- Transmits a button's push to four spring fingers and opens them.
- Datum: underside of the cap, where the rod must stop on its way up.
- Cap: 2.55 mm hole on the axis, 1.2 mm long.
- Button: lower face 7 mm above the datum, with a 2.00 mm hole 4.3 mm deep. It must stay on the rod for good.
- Collet: 3.3 mm bore. Its fingers have an inner edge of 2.2 mm diameter, 20.8 mm below the datum. Each must open by at least 0.19 mm there, and be left free at rest.
- A caught pin may reach up to 23.6 mm below the datum. Do not touch it.
- Travel is 1.5 mm down; a spring returns the button with 2.1 N at rest.
- Dry sliding contact. 1,200 a year.

The tip slides dry on hardened fingers, so the rod is turned from 420 stainless, hardened to 52 HRC and ground on its press seat.

The tip is a cone from 2 to 3 mm over 2.5 mm, about 11° to the axis. It starts 21.1 mm below the datum, where it clears the fingers by 0.04 mm a side. After 1.5 mm it has opened them by 0.26 mm, against the 0.19 needed. The fingers are still on the cone then, and the tip stays 1 mm short of the pin.

The shank is 3 mm, free in the collet's bore. At the datum it steps down to a 2.45 mm stem; this shoulder cannot pass the cap's hole and stops the return. The stem ends at the button's lower face, where a second step sets the depth of the press fit. The 2.02 mm peg above it is 3.3 mm long and chamfered to enter the hole.

The part in build123d (millimetres):

```python
"""Release rod. z = 0 is its tip, 21.1 mm below the datum; z points up, to the button."""

from build123d import *

HEIGHT = 88
BREAK = 0.3  # usual edge break
TIGHT = 0.02
TUBE_TOP = 73
BODY_L = 21.8
TAIL_L = 2
NECK_L = 1.8
FLIGHT, THROW, OVERTRAVEL = 8, 16, 0.4  # free flight, spring stroke, travel past the catch
COCKED = FLIGHT + THROW
BUTTON_L = 6
RIM_T = 1
CAP_Z, BUTTON_Z = TUBE_TOP + 2 * RIM_T, HEIGHT - BUTTON_L
CHAMBER_L = 4.6
COLLET_Z, HOOK_H = COCKED + BODY_L + TAIL_L + OVERTRAVEL, NECK_L - OVERTRAVEL
ROD_D, ROD_TIP_D, ROD_CONE_L = 3, 2, 2.5  # the fingers never leave the cone
STEM_D = 2.45
PEG_D = 2
PEG_L = 3.3
ROD_Z = COLLET_Z + HOOK_H + CHAMBER_L - 0.3


def section(*corners):
    """The half section of a round piece, from corners (diameter, z)."""
    with BuildSketch(Plane.XZ) as face:
        Polygon(*[(d / 2, z) for d, z in corners], align=None)
    return face.sketch


def rims(piece, *circles):
    """The round edges at (diameter, z)."""
    edges = piece.edges().filter_by(GeomType.CIRCLE)
    return [e for e in edges for d, z in circles if abs(2 * e.radius - d) + abs(e.arc_center.Z - z) < 0.001]


shoulder, seat, peg = CAP_Z - ROD_Z, BUTTON_Z - ROD_Z, PEG_D + TIGHT
with BuildPart() as rod:
    revolve(section((0, 0), (ROD_TIP_D, 0), (ROD_D, ROD_CONE_L), (ROD_D, shoulder), (STEM_D, shoulder), (STEM_D, seat),
                    (peg, seat), (peg, seat + PEG_L), (0, seat + PEG_L)), Axis.Z)
    chamfer(rims(rod, (peg, seat + PEG_L)), BREAK)

result = rod.part
```
